When the glass door of a humid culture chamber is shut, a seal has to keep the atmosphere in, and one latch at the door's edge must be enough to close it. The chamber's steel rim, 1.21 mm thick and 693 x 556 mm inside with R50 corners, stands 3 mm out of the cabinet's front face; a 3 mm gap round the rim, which must be covered, parts it from that face, the glass, 720 x 584 mm on the same centre, stops 7 mm in front of the face, and the latch's keeper begins 17.5 mm outside the rim's inner side. The seal is wiped with 70% ethanol and goes through 4 hours at 120 °C; 600 are needed a year.

Silicone bears the 120 °C and the ethanol, and stays soft. The seal is moulded as one loop with R50 corners, so it has no joint that could leak.

It holds itself on the rim with a channel 1.11 mm wide, narrowing to 0.71 mm at a barb, on steel of 1.21 mm. No glue or screws are needed.

A flange 2.5 mm thick covers the gap and lies on the cabinet's face for another 12.8 mm. It ends 17 mm from the rim's inner side, 0.5 mm short of the latch's keeper.

The glass meets a slanting lip that thins from about 1.4 to 0.8 mm. It stands 8.8 mm high, so the door folds it down by 1.8 mm. A lip bends where a solid strip would have to be crushed, so one latch can close it and small errors in the gap don't matter. I estimate 16 N for the whole loop, still to be tested.

The model, in build123d:

```python
"""Inner gasket."""

from build123d import *

T18 = 1.21
ROOM_W = 693
ROOM_H = 556
ROOM_R = 50
RIM = 3  # the chamber stands out of the front for the gasket to grip
GASKET_W = 17
GASKET_H = 8.8


def outline(*corners):
    """A polygon; a corner's third number rounds it."""
    with BuildSketch() as shape:
        with BuildLine():
            Polyline([c[:2] for c in corners], close=True)
        make_face()
        for x, y, r in (c for c in corners if len(c) == 3):
            fillet(shape.vertices().sort_by_distance((x, y, 0))[0], r)
    return shape.sketch


def window(w, h, x=0, y=0, r=0):
    return outline(*[(x + s * w / 2, y + t * h / 2, r)[:3 if r else 2] for s, t in ((-1, -1), (1, -1), (1, 1), (-1, 1))])


section = outline((-2, -2), (0, -2), (0, RIM), (T18 - 0.1, RIM), (T18 - 0.5, 1), (T18 - 0.1, 0), (GASKET_W, 0), (GASKET_W, 2.5, 1.2), (3.6, 2.5, 0.6),
                  (3.6, 4, 0.6), (10.4, GASKET_H - 0.7), (10, GASKET_H), (2.5, 5, 2), (-2, 5, 1.5))
with BuildPart() as gasket:
    with BuildSketch(Plane.XZ):
        with Locations((ROOM_W / 2, 0)):
            add(section)
    sweep(path=window(ROOM_W, ROOM_H, r=ROOM_R).wire())

result = gasket.part
```
